Design the spring that connects a coin cell's minus cap to the circuit board below it, in a hand-held instrument. Datum: x = 0 at the cell's centre, z = 0 on the board.

1. The cell's underside is at z 1.3. The minus cap has a radius of 6.5 mm; the can outside it is plus and must not be touched.
2. Cells are 3.0 to 3.2 mm high, and are held down by a lid that can lift 0.15 mm.
3. The contact force is at least 0.5 N in the worst case.
4. The foot is soldered to the board between x -4.8 and -1.2, and a moulded frame holds it down.
5. The spring works in a slot 3.6 mm wide, from x -1.6 to 5.8.
6. The cell comes in from the +x side, over sills 2.6 mm above the board, and must not catch. It is set down with its leading edge at x -2, slid in tipped by 5.5° with that edge low, and then laid flat.

Expect 50,000 a year, with sweat and humidity in use.

Little height and a steady force suit a long, thin leaf. It is spring-hard 301 stainless, 3 mm wide and 0.15 mm thick, formed in a progressive die and nickel plated for soldering and contact.

A 3.2 mm foot lies on the board. From there the leaf rises over 5.6 mm to a crest under the cap. Formed 6.5° steeper than it sits, it is pressed down by 0.65 mm and pushes with about 1.7 N, at some 850 MPa in its root. A 3.0 mm cell under a lifted lid takes away 0.35 mm; the remaining 0.30 mm still gives 0.8 N.

Past the crest a 1.4 mm lip turns down by 15°, which keeps its cut end off the cap. With no cell in place that end stands about 1.7 mm above the board, so a cell pushed in level at its seated height of 1.3 mm would butt against it; the sills, at 2.6 mm, rule that out. Tipped by 5.5°, the cell passes the crest at about 2.5 mm, clear of the free leaf's 1.9 mm, and meets the leaf only as it is laid flat. The lip's corners end 5.8 mm from the cell's centre, inside the 6.5 mm cap. The bends have generous radii, seven times the thickness, which spares the hard strip.

The part in CadQuery (millimetres):

```python
"""Minus contact, drawn as it sits under the cell.

x = 0 is at the foot's bend, 1.4 mm to the -x side of the cell's centre; z = 0 is on the board.
CELL_Z is measured from the board's underside.
"""

from math import atan2, cos, radians, sin, tan
import cadquery as cq

BOARD_T = 0.8
CELL_Z = 2.1
LEAF_W = 3
LEAF_FOOT = 3.2
MINUS_T = 0.15
MINUS_L = 5.6
LIP_L = 1.4
MINUS_LIP = 15
MINUS_CREST = (MINUS_L, CELL_Z - BOARD_T - MINUS_T + 0.02)
thickness = MINUS_T

radius = 7 * thickness
rise = atan2(MINUS_CREST[1], MINUS_CREST[0])
lip = -radians(MINUS_LIP)

# Distance from each bend's corner to the ends of its arc
foot_bend = radius * tan(rise / 2)
crest_bend = radius * tan((rise - lip) / 2)


def along(corner, angle, distance, up=0):
    """Point at a distance from a corner along a leg, and up from its underside."""
    return (
        corner[0] + distance * cos(angle) - up * sin(angle),
        corner[1] + distance * sin(angle) + up * cos(angle),
    )


result = (
    cq.Workplane("XZ")
    # underside, from foot to lip
    .moveTo(-LEAF_FOOT, 0)
    .lineTo(-foot_bend, 0)
    .tangentArcPoint(along((0, 0), rise, foot_bend), relative=False)
    .lineTo(*along(MINUS_CREST, rise, -crest_bend))
    .tangentArcPoint(along(MINUS_CREST, lip, crest_bend), relative=False)
    .lineTo(*along(MINUS_CREST, lip, LIP_L))
    # top, from lip back to foot
    .lineTo(*along(MINUS_CREST, lip, LIP_L, thickness))
    .lineTo(*along(MINUS_CREST, lip, crest_bend, thickness))
    .tangentArcPoint(along(MINUS_CREST, rise, -crest_bend, thickness), relative=False)
    .lineTo(*along((0, 0), rise, foot_bend, thickness))
    .tangentArcPoint((-foot_bend, thickness), relative=False)
    .lineTo(-LEAF_FOOT, thickness)
    .close()
    .extrude(LEAF_W / 2, both=True)
)
```
